A wheel roller turns on a fixed axle, held at both ends. 2,400 axles a year. All positions are from the roller's middle, the same on both sides.

- Needle bearings without inner rings, for a 16 mm shaft, at 37.55 to 53.55 mm. They run directly on the axle.
- Thrust washers of 12.9 mm bore, from 53.75 mm outward.
- A spacer of 12.67 mm bore is pressed on from 60.7 mm and covers the axle's end, which it leaves room for up to 68.5 mm. The spacer rests in the wheel's side plate at about 69.7 mm.
- An M8 stud screws 10 mm into each end.
- Between the bearings the roller's bore is 21 mm.
- The floor's load of 3,680 N can act anywhere up to 58.6 mm from the middle, once a turn of the wheel. Driving adds up to 2,060 N along the roller, either way, about 18 mm off its axis. Grease is sealed in.

The needles need a hard track, while the repeated bending asks for a tough core. That points to 16MnCr5, turned and case hardened between the threads, which stay soft.

With the load at 58.6 mm, the near support takes (3,680 x 128.3 + 2,060 x 18) / 139.4 = 3.65 kN. At the root of the neck, 17 mm inboard of it, the moment is 62 N m. On 12.7 mm diameter that makes about 310 MPa, and the bottom of the tapped hole close by sees about as much. So every step has a 1 mm root radius, ground together with the raceways and necks in one holding.

The raceways are ground to h5 at 16 mm, and their root radii end where the needle bearings begin. Between them the axle swells to 20.5 mm, nearly filling the bore, because stiffness there keeps the slope at the needles small. It is 137 mm long, and each end is tapped 12 mm deep for its stud.

The part in build123d (millimetres):

```python
"""Roller axle, drawn along Z from one end at z = 0; the roller's middle is at z = 68.5."""

import math
from typing import NamedTuple
from build123d import *

class Round(NamedTuple):
    """A turned shape. A step is (diameter, to z), or (diameter, to z, end diameter) for a cone; the first starts at z = 0."""
    outside: list
    inside: list = []       # diameter 0 where the piece is solid
    grooves: list = []      # (root diameter, from z, to z), in the outside
    recesses: list = []     # (root diameter, from z, to z), in the bore
    edge: float = 0.5       # lead-in chamfer on every sharp edge

    @property
    def length(self):
        return self.outside[-1][1]


RACE = 0.004
PITCH = {2.5: 0.45, 3: 0.5, 4: 0.7, 5: 0.8, 6: 1, 8: 1.25, 12: 1.75}
TAP_RUN_OUT = 2                                     # pitches of drilled hole under a blind thread
NEEDLES_16 = (16, 22, 16)
THRUST_CAGE, THRUST_WASHER = (12.8, 23.8, 2), (12.9, 23.8, 2.4)
ROLLER_SEAL = (18, 24, 3)
WHEEL_D = 254
TREAD_L = 130
TREAD_LIP = 1
CORE_L = TREAD_L - 2 * TREAD_LIP
AXLE_D, AXLE_ROOT, AXLE_NECK, AXLE_TAP = 20.5, 1, 12.7, 12
SPACER_GAP = 0.3
THRUST_PLAY = 0.15
POCKET_FLOOR = 68.5
SEAL_FROM = CORE_L / 2 - ROLLER_SEAL[2]
SPACER_FROM = SEAL_FROM - SPACER_GAP
THRUST_FROM = SPACER_FROM - THRUST_PLAY - THRUST_CAGE[2] - 2 * THRUST_WASHER[2]
CUP_FROM = THRUST_FROM - 0.2 - NEEDLES_16[2]
AXLE_END = POCKET_FLOOR
STUD_D = 8
JOURNAL_FROM, JOURNAL_TO = CUP_FROM - AXLE_ROOT, THRUST_FROM - AXLE_ROOT
AXLE = Round([(AXLE_NECK, AXLE_END - JOURNAL_TO), (NEEDLES_16[0] - RACE, AXLE_END - JOURNAL_FROM), (AXLE_D, AXLE_END + JOURNAL_FROM),
              (NEEDLES_16[0] - RACE, AXLE_END + JOURNAL_TO), (AXLE_NECK, 2 * AXLE_END)], edge=0.4)


def contour(steps, edge, bore=False):
    """The (radius, z) corners of an outside or a bore, with its sharp edges broken."""
    corners, z = [], 0
    for d, to, *end in steps:
        corners += [p for p in ((d / 2, z), ((end[0] if end else d) / 2, to)) if p not in corners[-1:]]
        z = to
    far = 1000 if bore else 0
    path, points = [(far, 0), *corners, (far, z)], []
    for a, b, c in zip(path, path[1:], path[2:]):
        u, v = Vector(*b) - Vector(*a), Vector(*c) - Vector(*b)
        turn = u.normalized().cross(v.normalized()).Z * (-1 if bore else 1)
        size = min(edge, u.length / 2, v.length / 2)
        if turn > 0.99 and b[0] > 0 and size > 0.1:
            points += [tuple(Vector(*b) - u.normalized() * size)[:2], tuple(Vector(*b) + v.normalized() * size)[:2]]
        else:
            points.append(b)
    return points


def section(shape):
    """The half section of a turned shape, to be revolved about Z."""
    with BuildSketch(Plane.XZ) as half:
        Polygon((0, 0), *contour(shape.outside, shape.edge), (0, shape.length), align=None)
        if shape.inside:
            Polygon((-1, 0), *contour(shape.inside, shape.edge, bore=True), (-1, shape.length), align=None, mode=Mode.SUBTRACT)
        for d, start, end in shape.grooves:
            with Locations((d / 2, start)):
                Rectangle(WHEEL_D, end - start, align=Align.MIN, mode=Mode.SUBTRACT)
        for d, start, end in shape.recesses:
            with Locations((0, start)):
                Rectangle(d / 2, end - start, align=Align.MIN, mode=Mode.SUBTRACT)
    return half.sketch


def holes(points, z, up=True):
    """The mouths of holes in the face at z, which looks up or down."""
    return [Pos(x, y, z) * Rot(0 if up else 180, 0, 0) for x, y in points]


def blind_thread(size, depth):
    """The room of a blind tapped hole, with its mouth at the origin."""
    core, bottom = (size - PITCH[size]) / 2, depth + TAP_RUN_OUT * PITCH[size]
    with BuildPart() as hole:
        with BuildSketch(Plane.XZ):
            Polygon((0, 0), (0, -bottom - core * math.tan(math.radians(20))), (core, -bottom), (core, -depth), (size / 2, -depth), (size / 2, 0), align=None)
        revolve(axis=Axis.Z)
    return hole.part


with BuildPart() as axle:
    revolve(section(AXLE), Axis.Z)
    shoulders = axle.faces().filter_by(Plane.XY).sort_by(Axis.Z)[1:-1]
    fillet([shoulder.inner_wires()[0].edge() for shoulder in shoulders], AXLE_ROOT)
    with Locations(holes([(0, 0)], 0, up=False) + holes([(0, 0)], AXLE.length)):
        add(blind_thread(STUD_D, AXLE_TAP), mode=Mode.SUBTRACT)

result = axle.part
```
